Above a robot's tilting camera box, a peak must shade the lenses from sun and rain and close the gap under a cap. From the tilt axis, the box sweeps a radius of 130 mm and is 204 mm wide; its lenses sit 113 mm forward and 29 up, and must see 20° upward. The peak stands on two cheeks whose tops are 74 mm above the axis, with M4 inserts 115 mm either side of the middle, at 10 mm forward and 70 mm back. The cheeks' inner faces are 208 mm apart. The cap is 264 mm wide with a 3 mm wall, and its half-round front reaches 137 mm forward of the axis; its lower edge lies in a plane that passes 102 mm above the axis and falls 9° to the rear. Expect knocks by hand, and outdoor use all year. We need 30 a year.

The box sweeps 130 mm, but the cap's edge is only 102 mm above the axis, so a flat plate would be struck. The peak therefore rises under the cap into a vault of 133 mm inner radius and 2.5 mm wall, which leaves 3 mm round the moving box.

Forward of that it is a 4 mm plate with an elliptical edge, 292 mm across, which reaches about 85 mm beyond the lenses. It cuts their view at about 27° upward, above the 20° asked for.

Four hollow posts stand on the cheeks. Their screws go in from above and clamp 4 mm of nylon at the foot. A 3 mm wall along each cheek closes the gap to its top, and a 6 mm lip at the front locates the cap. Vault, posts, walls and lip all draw straight up or down, so a two-part mould without slides could form them, but 30 a year would not repay it; printed PA12 needs no tool.

CAD program (CadQuery, mm):

```python
"""Visor. The visor runs on under the cap, where it vaults over the camera box and stands on the yoke's cheeks. The tilt axis lies along X, at Y = 25 and Z = 1378; the front is -Y."""

import math
import cadquery as cq

WALL = 3
TILT_Y, TILT_Z = 25, 1378
YOKE_GAP = 104
PRINT_WALL = 3
YOKE_FRONT, YOKE_TOP, YOKE_CORNER = -75, 1452, 40
CAP_HALF, CAP_FRONT, CAP_BRIM, CAP_SLOPE = 132, -112, 1484, 9
VISOR_POSTS = [(s * 115, y) for s in (1, -1) for y in (15, 95)]
VISOR = (146, -175, 4)
LINER = (133, 2.5, 145)
CLEAR = {3: 3.4, 4: 4.5, 5: 5.5, 6: 6.6, 8: 9, 10: 11}

slope = math.radians(CAP_SLOPE)
BRIM = cq.Plane((0, 0, CAP_BRIM), (1, 0, 0), (0, math.sin(slope), math.cos(slope)))


def tilt_cylinder(r, half_length):
    """A cylinder on the tilt axis."""
    return cq.Workplane("YZ").center(TILT_Y, TILT_Z).circle(r).extrude(half_length, both=True)


def cap_front(grow):
    """A block whose front is the cap's front."""
    half = CAP_HALF + grow
    return (
        cq.Workplane("XY", origin=(0, CAP_FRONT + CAP_HALF - 0.5, 1400))
        .slot2D(2 * half, 2 * half - 1)
        .extrude(200)
    )


def cap_hoop(outside, inside, high, rear):
    """A strip that stands on the brim and follows the cap's front."""
    return (
        cap_front(outside)
        .cut(cap_front(inside))
        .intersect(cq.Workplane(BRIM).rect(600, 600).extrude(high))
        .cut(cq.Workplane("XY", origin=(0, rear, 1400)).box(400, 300, 200, centered=(True, False, False)))
    )


half, tip, thick = VISOR
radius, wall, rear = LINER

vault = tilt_cylinder(radius + wall, YOKE_GAP + wall).intersect(
    cq.Workplane(BRIM).rect(600, 600).extrude(200)
)

x, corner = CAP_HALF - 1, 25
under_cap = (
    cq.Workplane(BRIM)
    .moveTo(-x, 0)
    .lineTo(x, 0)
    .lineTo(x, rear - corner)
    .tangentArcPoint((x - corner, rear), relative=False)
    .lineTo(-x + corner, rear)
    .tangentArcPoint((-x, rear - corner), relative=False)
    .close()
    .extrude(-thick)
)
plate = (
    cq.Workplane(BRIM)
    .ellipse(half, -tip)
    .extrude(-thick)
    .cut(cq.Workplane(BRIM).center(0, 180).rect(400, 200).extrude(-thick))
    .union(under_cap)
)

posts = cq.Workplane("XY", origin=(0, 0, YOKE_TOP)).pushPoints(VISOR_POSTS).circle(7).extrude(50)
# a valance closes the gap over each cheek
front, back = YOKE_FRONT + YOKE_CORNER, rear - 8
valances = (
    cq.Workplane("XY", origin=(0, (front + back) / 2, YOKE_TOP + 0.5))
    .pushPoints([(x, 0) for x, _ in VISOR_POSTS[::2]])
    .rect(PRINT_WALL, back - front)
    .extrude(49.5)
)
supports = posts.union(valances).intersect(
    cq.Workplane(BRIM).workplane(offset=-1).rect(600, 600).extrude(-100)
)

visor = (
    vault.union(plate)
    .union(supports)
    .union(cap_hoop(-WALL - 0.5, -WALL - 3, 6, -55))  # lip that locates the cap
    .copyWorkplane(cq.Workplane("XY", origin=(0, 0, 1500)))
    .pushPoints(VISOR_POSTS)
    .cboreHole(CLEAR[4], 8.5, 1500 - YOKE_TOP - thick, 1500 - YOKE_TOP)
    .cut(tilt_cylinder(radius, YOKE_GAP))
)

result = visor
```
